- Carries a removable centrifuge rotor on a motor shaft and centres it without play. Datum: shaft axis, z from the bench; mm.
- Motor: top face z 79.2; shaft 8.00 across, ending at z 91.
- Rotor: conical bore, 20 degrees a side, 12.5 across at z 95.5 and 19.4 at z 86; flat top face at z 96.
- Clamping nut: bears on the rotor's top face; M8 × 1.25 thread from there to z 107.
- Torque: 0.12 N m in the run-up, 2 N m when the nut is tightened.
- Speed 14,500 rpm. The joint with the shaft is never undone.
- Meets spilt samples and 70% ethanol.
- Quantity: 3,000 a year.

Everything here must run true to one axis, so the hub is turned from 303 bar, which machines well and resists spills. The bore comes first; cone and thread follow in one clamping.

The 7.97 mm bore is shrunk on the shaft. Heating by 330 K opens it by 0.045 mm, enough to slide on. Even if the metal yields and only 50 MPa of pressure remains, the joint carries 50 × 0.12 × π × 8² / 2 × 9.5 = 5.7 N m.

The cone reaches 20 mm across at z 85.2, just below the rotor's bore, so the bore is supported down to its edge. It stops at z 95.3, under the rotor's top face, so the nut clamps the rotor and not the hub. A relief 6.2 mm across and 2 mm long separates cone and thread. The thread ends at z 106, 1 mm short of the nut's thread end. The foot stays 1.3 mm clear of the motor.

The part in FreeCAD (millimetres):

```python
"""Drive hub."""

import FreeCAD as App
import Part
from FreeCAD import Vector
from math import radians, tan

SHAFT_TOP = 91
CONE_D = 12.5
CONE_Z = 95.5
CONE_ANGLE = 20
HUB_D = 20
HUB_FOOT = 80.5
HUB_BORE_D = 7.97
THREAD_D = 8
THREAD_TOP = 106


def turned(points):
    """A solid about z from its half section."""
    outline = Part.makePolygon([Vector(x, 0, z) for x, z in [*points, points[0]]])
    return Part.Face(outline).revolve(Vector(0, 0, 0), Vector(0, 0, 1), 360)


def cone(z):
    return CONE_D / 2 + (CONE_Z - z) * tan(radians(CONE_ANGLE)), z


def drilled(d, depth):
    """A blind hole down from z = 0, with the drill's point."""
    return turned([(0, 0), (d / 2, 0), (d / 2, -depth), (0, -depth - 0.3 * d)])


CONE_TOP, CONE_FOOT = CONE_Z - 0.2, CONE_Z - (HUB_D - CONE_D) / 2 / tan(radians(CONE_ANGLE))
HUB_OUTSIDE = [(THREAD_D / 2 - 0.8, THREAD_TOP), (THREAD_D / 2, THREAD_TOP - 0.8), (THREAD_D / 2, CONE_TOP + 2), (3.1, CONE_TOP + 2), (3.1, CONE_TOP), cone(CONE_TOP), cone(CONE_FOOT), (HUB_D / 2, HUB_FOOT)]
HUB_BORE = SHAFT_TOP - HUB_FOOT

hub = turned([(0, THREAD_TOP), *HUB_OUTSIDE, (0, HUB_FOOT)])

bore = drilled(HUB_BORE_D, HUB_BORE)
bore.Placement = App.Placement(Vector(0, 0, HUB_FOOT), App.Rotation(Vector(1, 0, 0), 180))
hub = hub.cut(bore)
hub = hub.cut(Part.makeCone(HUB_BORE_D / 2 + 0.4, HUB_BORE_D / 2 - 0.6, 1, Vector(0, 0, HUB_FOOT)))

result = hub.removeSplitter()
Part.show(result)
```
